Under a gas cooktop, three burner cups stand in a row, 290 mm apart. Please design what carries them in the burner box before the top pan goes on, and keeps them from turning while their gas nuts are tightened.

Datum is the box floor under the middle cup. The underside of each cup's flange, 54 mm across, must lie 146 mm up. Below the flange the cup is 30 mm across, with two screw bosses up to 10.1 mm across, 39 mm apart along the row and 4 mm deep. The floor has 3.2 mm holes 364 mm to each side, 12 mm ahead of and behind the row.

Gas tubes and leads cross underneath. Nuts of the spark rods come within 27 mm of the row's centre line at the rear, and a gas pipe within 393 mm of the middle at one end. Allow 50 N of hand load at mid-span. About 90 °C. 6,000 a year.

Tubes and leads need the space below, so this is a bridge with legs only at its ends. It is folded from 1 mm galvanised sheet, which suits a dry box at 90 °C.

The top is 704 mm long and 48 mm wide, which stays clear of the spark rods' nuts. Its long edges fold down 15 mm, because a flat strip would sag. With 50 N in the middle the moment is 50 x 704 / 4 = 8.8 N·m. At a cup's hole, the weakest section has about 106 mm³ left, so the stress is 83 MPa.

Each cup drops through a 31.6 mm hole and rests on its flange. A slot of 50 x 11 mm across the hole takes the two bosses, and that keeps the cup from turning under the spanner. Feet 22 mm long turn outward on the box floor, each with two 4.6 mm holes for tapping screws.

CAD program (OpenSCAD, mm):

```openscad
// Burner support. Heights are measured from the floor of the room; the box floor, the brief's datum, is at z = 727.

$fn = 96;

T = 1;  // sheet, bent to an inside radius of one thickness
FLANGE = 22;
PANEL_BOTTOM = 725;
CLEAR = 4.6;
GRATE_PITCH = 290;
PAN_Z = 879;
CUP_D = 30;
CUP_FLANGE_T = 4;
CUP_SCREWS = 39;
SEAL_SET = 0.85;
SUPPORT_X = 351;
SUPPORT_W = 48;
SUPPORT_Z = PAN_Z - T - SEAL_SET - CUP_FLANGE_T;
BOX_Z = PANEL_BOTTOM + T;

x = SUPPORT_X;
y = SUPPORT_W / 2;
low = BOX_Z + T;
z = SUPPORT_Z;
cups = [for (k = [-1, 0, 1]) [k * GRATE_PITCH, 0]];
eps = 0.01;

// quarter bend about c, from angle a to angle b
function bend(c, r, a, b) =
    let (n = $fn / 4)
    [for (i = [0 : n]) let (t = a + (b - a) * i / n) c + r * [cos(t), sin(t)]];

module both_sides() {
    children();
    mirror([1, 0]) children();
}

// bridge with a leg and a foot at each end
module bridge() {
    rotate([90, 0, 0])
        linear_extrude(2 * (y - 2 * T), center = true)
            both_sides()
                polygon([
                    [0, z],
                    each bend([x - T, z - 2 * T], 2 * T, 90, 0),
                    each bend([x + 2 * T, low + 2 * T], T, 180, 270),
                    [x + FLANGE, low + T],
                    [x + FLANGE, low],
                    each bend([x + 2 * T, low + 2 * T], 2 * T, 270, 180),
                    each bend([x - T, z - 2 * T], T, 0, 90),
                    [0, z - T]
                ]);
}

// lips along both sides
module lips() {
    rotate([90, 0, 90])
        linear_extrude(2 * (x - 2 * T), center = true)
            both_sides()
                polygon([
                    [0, z],
                    each bend([y - 2 * T, z - 2 * T], 2 * T, 90, 0),
                    [y, z - 15],
                    [y - T, z - 15],
                    each bend([y - 2 * T, z - 2 * T], T, 0, 90),
                    [0, z - T]
                ]);
}

module cup_opening() {
    circle(d = CUP_D + 1.6);
    // a cup's two bosses lie in here, and keep it from turning
    hull()
        for (s = [-1, 1])
            translate([s * CUP_SCREWS / 2, 0])
                circle(d = 11);
}

module support() {
    difference() {
        union() {
            bridge();
            lips();
        }

        translate([0, 0, z - 4 * T])
            linear_extrude(4 * T + eps)
                for (p = cups)
                    translate(p) cup_opening();

        for (i = [-1, 1], j = [-1, 1])
            translate([i * (x + 13), j * 12, low - eps])
                cylinder(d = CLEAR, h = T + 2 * eps);
    }
}

support();
```
